On a sack gripper, an air slide pushes a foot down on the sack. This piece is the foot's body. Heights are from the surface that the sack lies on.

- The slide's mounting face travels between 141 and 266 mm. Sacks from 90 to 180 mm high must be pressed.
- The slide's yoke is 44 mm across, 112 long and 10 thick, with 6.6 mm holes at (±15, ±24). M6 screws go in from below, with nuts on top.
- A 3 mm rubber pad, 84 × 120 mm, is bonded underneath; it has 16 mm holes in line with the screws.
- Force: 375 N.
- Free room from the slide's axis: 66 mm to each side, 155 mm to each end. Above 249 mm, a moving tie rod and its pin leave only 90 mm at one end.
- No rust or paint near the sack; water must not stay inside. 400 a year.

The travel sets the depth. For a 90 mm sack, bar and pad must reach down at least 51 mm; for a 180 mm one they may take no more than 86 mm. A 60 mm bar with its 3 mm pad sits between, and presses from 78 to 203 mm.

Rectangular 304 tube, 100 × 60 × 3 mm, fills that depth at little weight, about 1.1 kg. Sawn to 160 mm, it carries the whole pad with a margin all round, and needs only drilling in a box jig.

The screws pass 6.6 mm holes in the top wall. Below each, a 14 mm hole in the floor lets the 10 mm head and its driver through. Four 9 mm drain holes lie 68 mm from the middle, just beyond the pad's ends, so the rubber does not cover them. Two 14 mm holes go through the side walls.

The model, in CadQuery:

```python
"""Press bar. Its top lies on z = 0. The driver reaches its screws through the holes in its floor."""

import cadquery as cq

CLEARANCE = {4: 4.5, 5: 5.5, 6: 6.6, 8: 9, 10: 11}


def corners(x, y, about=(0, 0)):
    return [(about[0] + i * x, about[1] + j * y) for i, j in ((1, 1), (-1, 1), (-1, -1), (1, -1))]


PRESS_TUBE = (100, 160, 60)
PRESS_WALL = 3
PRESS_R = 6
PRESS_SCREWS, PRESS_ACCESS = corners(15, 24), 14
PRESS_DRAINS, PRESS_DRAIN_D, PRESS_SIDE_HOLES = corners(30, 68), 9, (-22, 22)

wide, long, high = PRESS_TUBE
middle = (0, 0, -high / 2)
top = cq.Workplane("XY")
floor = cq.Workplane("XY", origin=(0, 0, -high))
side = cq.Workplane("YZ", origin=(-wide / 2, 0, -high / 2))

cavity = (
    cq.Workplane("XY", origin=middle)
    .box(wide - 2 * PRESS_WALL, long, high - 2 * PRESS_WALL)
    .edges("|Y")
    .fillet(PRESS_R - PRESS_WALL)
)

bar = (
    cq.Workplane("XY", origin=middle)
    .box(wide, long, high)
    .edges("|Y")
    .fillet(PRESS_R)
    .cut(cavity)
)

bar = bar.cut(top.pushPoints(PRESS_SCREWS).circle(CLEARANCE[6] / 2).extrude(-PRESS_WALL))
bar = bar.cut(floor.pushPoints(PRESS_SCREWS).circle(PRESS_ACCESS / 2).extrude(PRESS_WALL))
bar = bar.cut(floor.pushPoints(PRESS_DRAINS).circle(PRESS_DRAIN_D / 2).extrude(PRESS_WALL))
bar = bar.cut(side.pushPoints([(y, 0) for y in PRESS_SIDE_HOLES]).circle(PRESS_ACCESS / 2).extrude(wide))

result = bar
```
